Top surface of the port outer wing panel on a 21 kg drone. It closes the panel last, over a spar, foam cores and a rear web that are already in place, and is bonded to all of them.

Take x outboard from the panel's root and y aft from the root's leading edge. The panel is 1,582 mm long. Its chord falls from 305 to 183 mm while the leading edge sweeps back 37 mm. The section is flat-bottomed, 35.7 mm high at the root and 22 mm at the tip. The lower skin meets this one at the nose, 9.4 mm above the flat at the root and 6 mm at the tip.

An aileron fills the trailing edge from x = 252 to 939. Its hinge line starts at y = 241 at the root and runs forward 2.15° going outboard; it swings 20° each way. Air load at 3 g is about 0.5 kPa. Make 100 a year, for outdoor use and rough handling.

The foam behind this skin holds its shape, so the skin itself can be thin: 0.8 mm polycarbonate. It survives knocks in handling that would crack a brittle sheet, and vacuum forming gives the tapered, curved surface from one pattern at 100 a year. The edges are routed afterwards.

The skin is one piece from nose seam to trailing edge, so the upper surface has no joint where the air is fastest. At root and tip it stops 0.1 mm short, which leaves room for glue against the end ribs.

The only opening is the aileron's bay, cut through to the trailing edge. It is square to the hinge line and not to the root, so the gap stays even along the tapered panel. The cut begins 2 mm ahead of the hinge line and leaves 2 mm at each end of the aileron. Its inner corners have a 2.2 mm radius to keep cracks from starting there.

The part in CadQuery (millimetres):

```python
"""Port upper skin."""

import math
import cadquery as cq

BOND = 0.1
WING_FOIL = ((0, 0.028), (0, 0.075), (0.08, 0.125), (0.3, 0.13), (0.55, 0.1044), (0.75, 0.058))  # 12% thick

# A straight-tapered flying surface along x, with its hinge line and control surface
START, END = 0, 1582
CHORDS = (305, 183)  # at x = 0 and at the end
SWEEP = 37  # of the leading edge at the end, mm
SKIN = 0.8
LEVEL = 0.85  # height of the trailing edge's middle
HINGE_Y, HINGE_SWEEP = 241, -2.15  # y at x = 0, sweep in degrees
HORN = 293  # x of the pushrod
FLAP = (-41, 646)  # ends of the control surface, along the hinge from the pushrod
FLAP_GAP = 2


def edge(x):
    return SWEEP * x / END


def chord(x):
    return CHORDS[0] + (CHORDS[1] - CHORDS[0]) * x / END


def trailing(x):
    return edge(x) + chord(x)


def hinge_y(x):
    return HINGE_Y + x * math.tan(math.radians(HINGE_SWEEP))


def nose(x, depth, t):
    """The point (y, z) at t of the curved part, that deep under the surface."""
    c = chord(x)
    points = [complex(edge(x) + u * c, LEVEL + h * c + (SKIN + BOND / 2) * (k > 0))
              for k, (u, h) in enumerate(WING_FOIL)]
    while len(points) > 2:
        points = [a + (b - a) * t for a, b in zip(points, points[1:])]
    way = points[1] - points[0]
    point = points[0] + way * t - 1j * depth * way / abs(way)
    return point.real, point.imag


def foil_wire(x, outer, inner):
    """A closed section between two depths: forward along the first, and aft along the second."""
    first, second = ([nose(x, depth, k / 16) for k in range(17)] for depth in (outer, inner))
    until, top = trailing(x), LEVEL + SKIN + BOND / 2
    parameters = list(range(17))
    return (
        cq.Workplane("YZ", origin=(x, 0, 0))
        .moveTo(until, top - outer)
        .lineTo(*first[-1])
        .spline(first[-2::-1], parameters=parameters, includeCurrent=True)
        .lineTo(*second[0])
        .spline(second[1:], parameters=parameters, includeCurrent=True)
        .lineTo(until, top - inner)
        .close()
        .val()
    )


def skin_openings():
    """What is routed out of a skin, seen from above."""
    return (
        cq.Workplane("XY", origin=(HORN, hinge_y(HORN), 0))
        .transformed(rotate=(0, 0, HINGE_SWEEP))
        .center(sum(FLAP) / 2, 50 - FLAP_GAP)
        .rect(FLAP[1] - FLAP[0] + 2 * FLAP_GAP, 100)
        .extrude(50)
        .edges("|Z")
        .fillet(2.2)
    )


layer = cq.Solid.makeLoft([foil_wire(x, 0, SKIN) for x in (START + BOND, END - BOND)], True)
result = cq.Workplane(obj=layer).cut(skin_openings())
```
